At each end of an AGV a carrier for the control electronics is fixed to a cross wall. Datum: floor level on the centreline, seen from outside. The wall has a window, x ±148 and z 190 to 336, and M4 threads at x ±120, z 176 and 349. Cables come through it in grommets whose flanges begin at x ±164, and a cover's rim lies at z 362.

Both ends carry a circuit board of 160 × 100 mm, centred at x −70, z 268, with six M3 fixings at 75 mm and 90 mm pitch. Beside it, centred at x 88 and the same height, the front end has a computer of 0.7 kg with M4 fixings 80 × 116 mm apart. The rear end has a 35 mm rail with M4 fixings 108 mm apart, carrying 0.9 kg of modules. We fit 400 carriers a year, and the modules must come off without reaching behind.

The loads are under a kilogram a side, so flat 2 mm sheet is enough: 316 × 192 mm, screwed on at four points. That outline stays 6 mm inside the grommets' flanges and 4 mm under the cover's rim.

Front and rear differ only in six holes. I cut both patterns in every tray, so one sheet serves both ends and only the pressed-in nuts differ.

Six holes of 4.2 mm take pressed standoffs for the board. The computer's four fixings and the rail's two are 5.4 mm holes for clinch nuts. With both kinds pressed in, nobody has to hold a nut behind the tray. The clinch nuts stand 2 mm out at the back, so they must lie within the wall's window; the rail's outer nut, 7.9 mm across at x 142, clears its edge by 2 mm. Galvanised DX51D needs no coating after the laser, which suits a part hidden indoors. The corners have a 5 mm radius.

The part in CadQuery (millimetres):

```python
"""Control tray."""

import cadquery as cq

CLEAR = {3: 3.4, 4: 4.5, 5: 5.5, 6: 6.6, 8: 9, 10: 11}  # ISO 273 clearance holes
CLINCH = {4: (5.4, 7.9, 2), 6: (8.7, 11, 4)}  # self-clinching nuts: hole, body, height
TRAY_X, TRAY_Z, TRAY_T, TRAY_BOLT_X, TRAY_BOLT_Z = 158, (166, 358), 2, 120, (176, 349)
BOARD_AT = (-70, 268)
BOARD_HOLES = [(u, v) for u in (-75, 0, 75) for v in (-45, 45)]
MODULE_X = 88
COMPUTER_HOLES = (40, 58)
RAIL_HOLE = 54


def grid(xs, ys):
    return [(x, y) for x in xs for y in ys]


def pair(value, middle=0):
    return middle - value, middle + value


BOARD_POSTS = [(BOARD_AT[0] + u, BOARD_AT[1] + v) for u, v in BOARD_HOLES]
COMPUTER_SCREWS = grid(pair(COMPUTER_HOLES[0], MODULE_X), pair(COMPUTER_HOLES[1], BOARD_AT[1]))
RAIL_SCREWS = grid(pair(RAIL_HOLE, MODULE_X), [BOARD_AT[1]])

tray = (
    cq.Workplane("XZ")
    .center(0, sum(TRAY_Z) / 2)
    .rect(2 * TRAY_X, TRAY_Z[1] - TRAY_Z[0])
    .extrude(TRAY_T)
    .edges("|Y")
    .fillet(5)
    .faces("<Y")
    .workplane(origin=(0, 0, 0))
    .pushPoints(grid(pair(TRAY_BOLT_X), TRAY_BOLT_Z))
    .hole(CLEAR[4])
    .pushPoints(BOARD_POSTS)
    .hole(4.2)
    .pushPoints(COMPUTER_SCREWS + RAIL_SCREWS)
    .hole(CLINCH[4][0])
)

result = tray
```
